- A spacer at the top of a 33 kV outdoor bushing. It passes the terminal nut's force down to a rubber stem seal and the metal cap that holds it.
- Datum: the cap's top face and the stem's axis.
- Through it: an M12 copper stem.
- Below: the cap's flat face, from 25 to 44 mm in diameter. Inside that lies the seal, 22 across, in a recess 4 deep.
- Above: a washer 24 across, whose underside must lie 30 above the cap.
- Force: allow 10 kN of compression.
- Rain, sun and dirt for decades; it needn't conduct.
- 600 a year.

The ring sees mainly compression, outdoors, and may insulate. Glazed porcelain suits that: it neither rusts nor ages in the sun, and rain washes it.

It is turned, glazed, fired and then ground on both faces. The grinding matters, because firing leaves faces uneven, and a brittle part under a nut needs even support.

The outside is 52 mm, so the flat underside, 46 mm after the 3 mm edge radii, covers the cap's whole seat and closes the seal's recess. The radii also keep the edges from chipping. The height is the 30 mm that the terminal stack asks for.

The bore is 14 mm, 2 mm more than the stem, which takes up the shrinkage scatter of fired ware. Under the washer, 10,000 N on π/4 × (24² - 14²) = 298 mm² gives 34 MPa in compression.

The washer presses inside the cap's seat, so the ring also bends, and the lower edge of its bore is stretched. With the force at a mean radius of 9.7 mm and the support at 17.7 mm, the moment round the ring is 10,000 × 8.0 / 2π = 12,700 N mm. That gives 12 × 12,700 × 15 / (7 × 30³ × ln(26/7)) = 9 MPa in tension, against the 30 MPa or so that unglazed porcelain bears.

The model, in build123d:

```python
"""HV top ring."""

from build123d import *

BUSHING_Y = 280
HV = dict(pitch=490, y=BUSHING_Y, hole=74, circle=123, studs=4, stem=12, pad=160, collar=104, bore=30, tail=95, tail_d=70,
          core=138, shed=216, sheds=5, shed_z=160, shed_pitch=65, shed_rise=19, neck=54, top=464,
          cap_d=64, cap_z=460, cap_side=14, bead_z=490, bead_d=52, bead_h=30, stem_top=600, stem_below=30)
PORCELAIN_PLAY = 2


def rounded_outline(points):
    """A polygon of (u, v) or (u, v, corner radius)."""
    with BuildSketch() as outline:
        with BuildLine():
            Polyline(*[p[:2] for p in points], close=True)
        make_face()
        for u, v, radius in [p for p in points if len(p) == 3]:
            fillet(outline.vertices().sort_by_distance((u, v, 0))[0], radius)
    return outline.sketch


def turned(*profile):
    """A profile of (r, z) or (r, z, corner radius), revolved about z."""
    with BuildPart() as part:
        with BuildSketch(Plane.XZ):
            add(rounded_outline(profile))
        revolve(axis=Axis.Z)
    return part.part


kind = HV

r, hole = kind["bead_d"] / 2, (kind["stem"] + PORCELAIN_PLAY) / 2

result = turned((hole, 0), (r, 0, 3), (r, kind["bead_h"], 3), (hole, kind["bead_h"]))
```
